- Function: links the end of a jack screw to the lever that tilts a glass lifter's head.
- Datum: one side face of the steel clevis, which is 32 mm wide. Its slot is 15 mm wide, in the middle, and its holes are 16 mm.
- The lever in the slot is 12 mm thick, with a bronze bush of about 16.02 mm bore.
- The lever swings through about 100 degrees, slowly.
- Pull: 6.7 kN in work, 11 kN if the drive stalls.
- It must come out with hand tools when the jack is serviced, and must not work loose.
- At one end of the swing, a leg passes 16 mm from the clevis's far side.
- 60 a year, greased, indoors.

Bending governs this pin, not shear. The lever pulls in the middle and the clevis holds on both sides, so a stall at 11 kN gives about 48 N m. On a 15.95 mm shank that is 121 MPa. In 42CrMo4 this leaves ample reserve and a harder running surface than mild steel.

The shank is 0.05 mm under the clevis's 16 mm holes, so it slides in by hand and turns freely in the bush.

It is turned in one piece with a head of 22 x 4 mm. The other end has a groove, 12 mm in diameter and 1.35 mm wide, for a standard snap-on clip that a screwdriver removes. The groove starts 32.3 mm from the head, which leaves 0.3 mm of play over the clevis. The tip ends 4.65 mm past the far face, well inside the 16 mm to the leg. Head and tip have 1 mm chamfers.

The model, in CadQuery:

```python
"""Clevis pin."""

import cadquery as cq

RUN = 0.05  # off a shaft that turns in a bush
CLEVIS_SIDE = 32
CLEVIS_PIN_D = 16
CLEVIS_HEAD, CLEVIS_GROOVE, CLEVIS_TIP = (22, 4), (12, 1.35), 3  # groove for a DIN 6799 12 clip

CLEVIS_GRIP = CLEVIS_SIDE + 0.3
CLEVIS_PIN_L = CLEVIS_GRIP + CLEVIS_GROOVE[1] + CLEVIS_TIP

groove = (
    cq.Workplane("XY", origin=(0, 0, CLEVIS_GRIP))
    .circle(CLEVIS_PIN_D)
    .circle(CLEVIS_GROOVE[0] / 2)
    .extrude(CLEVIS_GROOVE[1])
)

result = (
    cq.Workplane("XY")
    .circle(CLEVIS_HEAD[0] / 2)
    .extrude(-CLEVIS_HEAD[1])
    .union(cq.Workplane("XY").circle((CLEVIS_PIN_D - RUN) / 2).extrude(CLEVIS_PIN_L))
    .faces("<Z or >Z")
    .edges()
    .chamfer(1)
    .cut(groove)
)
```
